We need a lining for the steel cable tube in the middle of a welding robot's turning base. The tube stands upright, 147 mm long with a 62 mm bore, and doesn't turn. Take its lower end as zero.

Two sleeved cable bundles, 18 and 14 mm thick before sleeving, run up through it and twist 170° each way with every swing of the robot, three shifts a day. They rub on the wall and bend over both ends of the tube. Keep them off the steel everywhere.

The tube goes in from below with the lining already inside, and its upper end has to pass the seal of a 70 mm shaft without harming the lip. The lining must stay put when the cables drag on it. 800 a year.

The cables slide and twist on this part, so it wants a slippery plastic that machines well: acetal, turned from tube. A moulding tool would hardly pay at 800 a year.

The outside is 62.08 mm for the 62 mm bore, a light press without screws. The press alone wouldn't hold it for good: on this diameter acetal shrinks about 0.006 mm more than steel for each degree, so 13 degrees of cooling use up the whole 0.08 mm, and the cables could then drag the liner upward. So it has a bead 63 mm in diameter and 2 mm high at the tube's lower end, tapered on its underside, which is squeezed through the bore by 1.6% and springs out into the 1 mm chamfer at the bore's lower edge. The bead's upper side slopes at 45° like the chamfer and lies 0.5 mm below it, because 20 degrees of cooling shorten the liner by 0.3 mm more than the tube, and the lengths of both vary a little. The liner can rise by that 0.5 mm, but no further unless the bead is squeezed by 1 mm again. The bore is 54 mm, which leaves a 4 mm wall and room for both bundles side by side.

The liner stands out 4 mm below the tube and 5 mm above it, so the cables never reach a steel edge. The lower mouth is rounded to 3 mm, about all that the wall allows. At the top a 69 mm collar covers the tube's end and gives enough material for a 5.5 mm radius. The collar also stops the liner from sliding down. It is 1 mm under the seal's 70 mm shaft size, but a free lip is narrower than its shaft. The lip needs a slim lead-in from about 66 mm; with only a 0.5 mm chamfer the collar would start at 68 mm, and could catch the lip and fold it back. So the collar's upper outside edge tapers at 30° to the axis, from 69 to 66 mm over 2.6 mm, and the corner between the taper and the mouth is rounded to 0.5 mm. Its lower edge has no chamfer, so that the lip doesn't drop into the joint with the tube. For the same reason the tube's designer is asked to change the 1 mm chamfer on the tube's upper outside edge, before the tube is made, to a taper at 30° to the axis that starts at 69 mm and is 0.8 mm long.

The model, in FreeCAD:

```python
"""Liner of the cable tube in J1, the robot's turning base. z counts up from the underside of the base; the tube's lower end is at z = 86."""

import FreeCAD as App
import Part
from FreeCAD import Vector

DECK_UNDER = 94
J1_TUBE_D = 70
J1_TUBE_START = DECK_UNDER - 2 - 6
J1_TUBE_BORE, J1_TUBE_TOP = 62, 233
J1_LINER_BORE, J1_LINER_ENDS = 54, (J1_TUBE_START - 4, 238)
J1_LINER_D, J1_BEAD_D, J1_COLLAR_D, J1_LEAD_D = J1_TUBE_BORE + 0.08, J1_TUBE_BORE + 1, J1_TUBE_D - 1, J1_TUBE_D - 4
J1_LINER = [  # the corners (diameter, z) of its outside
    (J1_LINER_D - 1, J1_LINER_ENDS[0]), (J1_LINER_D, J1_LINER_ENDS[0] + 0.5),
    # the bead snaps out into the chamfer of the tube's bore
    (J1_LINER_D, J1_TUBE_START - 1.5), (J1_BEAD_D, J1_TUBE_START - 0.5), (J1_BEAD_D, J1_TUBE_START), (J1_LINER_D, J1_TUBE_START + (J1_BEAD_D - J1_LINER_D) / 2),
    # the collar has to pass the seal, so it tapers at 30 degrees to the axis
    (J1_LINER_D, J1_TUBE_TOP), (J1_COLLAR_D, J1_TUBE_TOP), (J1_COLLAR_D, J1_LINER_ENDS[1] - 2.6), (J1_LEAD_D, J1_LINER_ENDS[1])]
J1_LINER_MOUTHS, J1_LEAD_TIP = (3, 5.5), 0.5  # the radii over which the harnesses leave it, and that of the taper's tip


def edges_at(solid, z):
    return [e for e in solid.Edges if abs(e.CenterOfMass.z - z) < 1e-3]


section = [*J1_LINER, (J1_LINER_BORE, J1_LINER_ENDS[1]), (J1_LINER_BORE, J1_LINER_ENDS[0])]
points = [Vector(d / 2, 0, z) for d, z in section]
liner = Part.Face(Part.makePolygon(points + points[:1])).revolve(Vector(0, 0, 0), Vector(0, 0, 1), 360)
for z, radius in zip(J1_LINER_ENDS, J1_LINER_MOUTHS):
    liner = liner.makeFillet(radius, [min(edges_at(liner, z), key=lambda e: e.Length)])
liner = liner.makeFillet(J1_LEAD_TIP, [max(edges_at(liner, J1_LINER_ENDS[1]), key=lambda e: e.Length)])

result = liner
Part.show(result)
```
